Staff pull and steer a 290 kg hospital stand by a handle at the side of its console. Two studs stand out of the frame, 140 mm apart. Each is 13.8 mm in diameter and reaches 27 mm beyond its collar, with a groove 5.2 mm wide, centred 13 mm from the collar. The console's wall stands 1 mm further out than the collars, with a 21.5 mm hole round each stud. A gloved hand needs 40 mm of depth and 100 mm of width, and the handle may stand out by no more than 80 mm from the collars. Someone hauling the stand over a sill may load it with 800 N in any direction. It is wiped with disinfectant every day. One per stand makes 30 a year.

A plain bow of tube does this job: it slips over the studs and has no joints to clean. I bend it from mild steel tube, 20 mm outside with a 3 mm wall, whose 14 mm bore fits the studs. It is painted.

The legs are 140 mm apart and the grip's centre line lies 58 mm out. The hand gets 47 mm of depth, from the console's wall to the grip, and 120 mm of width, and the bow stands out 68 mm. The bends have R 30, one and a half times the tube's diameter.

With 800 N in the middle of the grip, the bending moment is at most 800 × 140 / 4 = 28 N·m. The tube's section modulus is 597 mm³, so the stress stays below 47 MPa.

An M5 set screw in the underside of each leg, 13 mm from its end, runs into the stud's groove and keeps the handle from pulling off.

The model, in CadQuery:

```python
"""Side handle."""

import cadquery as cq

HANDLE_D, HANDLE_WALL, HANDLE_BEND_R = 20, 3, 30
STUD_GROOVE_AT = 13
SIDE_HANDLE = (-208, 140, 58)


def swept_tube(path, start, d, wall):
    return (
        cq.Workplane("XZ", origin=start)
        .circle(d / 2)
        .circle(d / 2 - wall)
        .sweep(path)
    )


def u_path(half, reach, r):
    return (
        cq.Workplane("XY")
        .moveTo(-half, 0)
        .lineTo(-half, reach - r)
        .tangentArcPoint((-half + r, reach), relative=False)
        .lineTo(half - r, reach)
        .tangentArcPoint((half, reach - r), relative=False)
        .lineTo(half, 0)
    )


_, span, reach = SIDE_HANDLE

bow = swept_tube(
    u_path(span / 2, reach, HANDLE_BEND_R), (-span / 2, 0, 0), HANDLE_D, HANDLE_WALL
)
stud_holes = (
    cq.Workplane("XY", origin=(0, 0, -HANDLE_D / 2))
    .pushPoints([(side * span / 2, STUD_GROOVE_AT) for side in (-1, 1)])
    .circle(5 / 2)
    .extrude(HANDLE_WALL + 2)
)

result = bow.cut(stud_holes)
```
